Rain must stay out of a small pocket on a camping chair's upright cloth panel. The cover for it is sewn to the panel above the pocket, and that seam is the datum. The pocket is 118 mm wide, with its mouth 13 mm below the seam and its front 32.5 mm off the panel. An open pocket, as high and as deep, stands 1 mm beside it. A 25 mm square fastening patch on that front is centred 40.5 mm below the seam. With its counterpart the pair is 1.6 mm thick. Free edges get a binding 7 mm wide. The cover is opened with one hand, many times a day. One per chair makes 60,000 a year.

The flap has to come off the panel, clear the mouth and hang flat where the patches meet. It is one piece of backed polyester, 1 mm thick, die cut and sewn along its top.

The first 10 mm lie on the panel, pointing down, and the cloth then turns outward above them. Rain therefore runs over a fold and not into a raw edge. From there it sweeps out in a 20 mm curve and hangs with its inner face 34.1 mm off the panel, which is the pocket's front plus both patches.

It ends 60 mm below the seam: 40.5 to the patch's centre, 12.5 to its edge and 7 for the binding. That covers 47 mm of the pocket's front. At 124 mm it reaches 3 mm past the pocket at each side, so the whole mouth is covered from above. Inside its 1 mm cloth the mouth is 116 mm wide, and a flap of 112 mm would leave a strip of up to 2 mm at each end open to the rain. The flap hangs 2 mm over the open pocket beside it and clears that pocket's front by 1.6 mm. The binding's designer is asked to make it 124 mm wide over its outer edges, to match. The lower corners have a 22 mm radius, so the binding runs round them without a sharp turn.

The model, in CadQuery:

```python
"""Flap. The seam is at x = 0, with x pointing up the panel and z outward from the panel's face."""

from itertools import pairwise
from math import asin, atan2, cos, hypot, sin
import cadquery as cq

CLOTH = 1
FLAP_POCKET = (118, 32, 130, 121, 506)  # width, depth, height; the last two place it on the chair and are not used here
FLAP_W = 124  # 3 mm past the pocket at each side, to keep rain out of the mouth's ends
FLAP_DROP = 60
FLAP_R = 22
PATCH_T = 0.8


def straights(course):
    """Start and end of each straight of a course."""
    for (x0, z0, r0), (x1, z1, r1) in pairwise(course):
        a = atan2(z1 - z0, x1 - x0) - asin((r1 - r0) / hypot(x1 - x0, z1 - z0))
        yield (x0 + r0 * sin(a), z0 - r0 * cos(a)), (x1 + r1 * sin(a), z1 - r1 * cos(a))


def face_line(course, shift):
    """The straights that run beside a course, shift to its right."""
    return list(straights([(x, z, r + shift) for x, z, r in course]))


def folded(course, width, thickness=CLOTH):
    out = face_line(course, thickness / 2)
    back = [(end, start) for start, end in reversed(face_line(course, -thickness / 2))]
    profile = cq.Workplane("XZ").moveTo(*back[-1][1])
    for side in (out, back):
        profile = profile.lineTo(*side[0][0]).lineTo(*side[0][1])
        for start, end in side[1:]:
            profile = profile.tangentArcPoint(start, relative=False).lineTo(*end)
    return profile.close().extrude(width / 2, both=True)


FLAP_OUT = FLAP_POCKET[1] + CLOTH + 2 * PATCH_T
FLAP_FRONT = 16  # the flap hangs straight from this far under its seam
FLAP = [(-10, CLOTH / 2, 0), (0, CLOTH / 2 + 2, 2), (-FLAP_FRONT, FLAP_OUT - 20, 20), (-FLAP_DROP, FLAP_OUT, 0)]

flap = folded(FLAP, FLAP_W).edges("|Z").edges("<X").fillet(FLAP_R)

result = flap
```
